When a quadcopter lands roughly, the outer end of each arm needs a guard. That end is a pair of 2 mm plates 9.1 mm apart, held by 5 mm standoffs. From the motor axis, with x outward (mm), both plates have rounded horns of 3.6 radius at (14.2, ±14.2), joined by hollow edges of 24 radius at the nose and 66 along the flanks, which run inboard to rounded corners at (-24.5, ±13.2). Screw heads 5.7 across and 1.65 high project below the horns, in line with standoffs at the horns' centres. A 3.5 mm driver must reach the motor screws from below, at 8 to 9.5 from the axis and at ±26° and ±64°. The guard goes on from below by hand, without fasteners, and must leave the inboard side open for wires. Annual need: 6,000.

The guard must absorb knocks and stretch over the plates, so it is TPU. At 6,000 a year a mould beats printing, which at half an hour each would take 3,000 hours.

It is a half cup with a wall of at least 2 mm and 0.1 to 0.2 mm of play round the plates. The hollow edges and horns locate it. Inside each horn a 4.2 mm ramp rides over the lower plate and hooks 0.7 mm over its edge. The catch's inner radius of 2.9 mm still clears the 5 mm standoff.

The foot is 2.2 mm thick, so it reaches lower than the 1.65 mm heads of the horn screws. It has openings round those heads and 4 mm slots for the driver. The head openings reach out under the catches, so posts in the mould can form the catches' undersides without a slide. The outer wall has 0.6° of draft.

The model, in CadQuery:

```python
"""Bumper. A cup that wraps the horns and covers the pod's outer half as a landing foot. It is pushed on from below."""

import math
import cadquery as cq

PLATE_T = 2
NIP = 0.1  # by which the gap between the plates is drawn wider than the standoffs are long
POD_POST_L = 9
POD_GAP = POD_POST_L + NIP
HORN = 14.2  # along and across
HORN_R = 3.6
POD_CORNER = (-24.5, 13.2)
POD_WAIST_R, POD_NOSE_R = 66, 24
MOTOR_CIRCLES = (16, 19)  # the two M3 bolt circles of 22xx to 28xx motors
MOTOR_CLOCK = 26
BUMPER_WALL, BUMPER_PLAY, BUMPER_FOOT, BUMPER_EDGE_R = 2, 0.1, 2.2, 0.8
CATCH, CATCH_L, CATCH_ARC = 0.7, 6, (-25, 130)  # over each horn of the floor plate: reach, ramp (its top 1.8 is buried in the wall), start and sweep
CATCH_Z = PLATE_T + 2 * BUMPER_PLAY
HEAD_ROOM_D, HEAD_ROOM_BACK = 7.2, 1.5  # in the foot, round each horn screw
DRIVER_SLOT_W = 4  # in the foot, under the outer motor screws
DRAFT = 0.6
LEAN = math.tan(math.radians(DRAFT))


def pod_outline(z, grow, back=-BUMPER_WALL):
    """The pod's horned outline at height z, grown all round and cut off straight at x = back: hollow flanks and nose that run into the horns."""
    horn, corner = cq.Vector(HORN, HORN), cq.Vector(*POD_CORNER)
    nose = cq.Vector(HORN + math.sqrt((POD_NOSE_R + HORN_R) ** 2 - HORN**2), 0)
    reach, chord = POD_WAIST_R + HORN_R, (horn - corner).Length
    along = (POD_WAIST_R**2 - reach**2 + chord**2) / (2 * chord)
    way = (horn - corner).normalized()
    waist = corner + way * along + cq.Vector(-way.y, way.x) * math.sqrt(POD_WAIST_R**2 - along**2)
    flank_r, horn_r = POD_WAIST_R - grow, HORN_R + grow
    start = cq.Vector(back, waist.y - math.sqrt(flank_r**2 - (back - waist.x) ** 2))
    flank_end, nose_end = (horn + (centre - horn).normalized() * horn_r for centre in (waist, nose))
    flank_mid = waist + (start + flank_end - waist * 2).normalized() * flank_r
    horn_mid = horn + (flank_end + nose_end - horn * 2).normalized() * horn_r

    def across(point):
        return (point.x, -point.y)

    return (
        cq.Workplane("XY", origin=(0, 0, z))
        .moveTo(start.x, start.y)
        .threePointArc((flank_mid.x, flank_mid.y), (flank_end.x, flank_end.y))
        .threePointArc((horn_mid.x, horn_mid.y), (nose_end.x, nose_end.y))
        .threePointArc((nose.x - POD_NOSE_R + grow, 0), across(nose_end))
        .threePointArc(across(horn_mid), across(flank_end))
        .threePointArc(across(flank_mid), across(start))
        .close()
    )


def head_rooms():
    """The openings in a bumper's foot round the horn screws, each out to the wall under its catch."""
    return (
        cq.Workplane("XY")
        .circle(HEAD_ROOM_D / 2)
        .extrude(-BUMPER_FOOT)
        .union(
            cq.Workplane("XY")
            .moveTo(HORN_R - HEAD_ROOM_BACK, 0)
            .rect(2 * HORN_R, 4 * HORN_R)
            .extrude(-BUMPER_FOOT)
        )
        .rotate((0, 0, 0), (0, 0, 1), 45)
        .translate((HORN, HORN, 0))
        .mirror("XZ", union=True)
        .intersect(pod_outline(-BUMPER_FOOT, BUMPER_PLAY).extrude(BUMPER_FOOT))
    )


BUMPER_H = BUMPER_FOOT + POD_GAP + 2 * PLATE_T
BUMPER_RIM = BUMPER_H - BUMPER_FOOT


def bumper_envelope():
    """The bumper's outside, solid; z = 0 is the underside of the pod's floor plate."""
    grow, lean = BUMPER_PLAY + BUMPER_WALL, BUMPER_H * LEAN
    rim = pod_outline(BUMPER_RIM, grow + lean, back=0).val()
    foot = pod_outline(-BUMPER_FOOT, grow, back=lean).val()
    solid = cq.Workplane(obj=cq.Solid.makeLoft([rim, foot], True))
    return solid.faces("<Z").edges("not <X").fillet(BUMPER_EDGE_R)


def bumper_room():
    """The room for the pod inside the bumper's wall."""
    depth = BUMPER_H - BUMPER_FOOT - CATCH_Z
    rim = pod_outline(BUMPER_RIM, BUMPER_PLAY + depth * LEAN).val()
    floor = pod_outline(CATCH_Z, BUMPER_PLAY).val()
    upper = cq.Workplane(obj=cq.Solid.makeLoft([rim, floor], True))
    return pod_outline(0, BUMPER_PLAY).extrude(CATCH_Z).union(upper)


def bumper_catches():
    """A ramp inside each horn of the wall, which rides over the floor plate and snaps in above it."""
    start, sweep = CATCH_ARC
    nose, root = HORN_R - CATCH, HORN_R + BUMPER_WALL / 4
    return (
        cq.Workplane("XZ")
        .polyline([(nose, 0), (root, 0), (root, CATCH_L)])
        .close()
        .revolve(sweep, (0, 0, 0), (0, 1, 0))
        .rotate((0, 0, 0), (0, 0, 1), start)
        .translate((HORN, HORN, CATCH_Z))
        .mirror("XZ", union=True)
    )


def bumper_openings():
    """The openings in the foot, for the horn screws' heads and for a driver on the motor screws, with the upper plate either way up."""
    small, large = MOTOR_CIRCLES
    openings = head_rooms()
    for clock in (MOTOR_CLOCK, -MOTOR_CLOCK):
        openings = openings.union(
            cq.Workplane("XY")
            .polarArray((small + large) / 4, clock, 360, 4)
            .slot2D((large - small) / 2 + DRIVER_SLOT_W, DRIVER_SLOT_W)
            .extrude(-BUMPER_FOOT)
        )
    return openings


result = bumper_envelope().cut(bumper_room()).cut(bumper_openings()).union(bumper_catches())
```
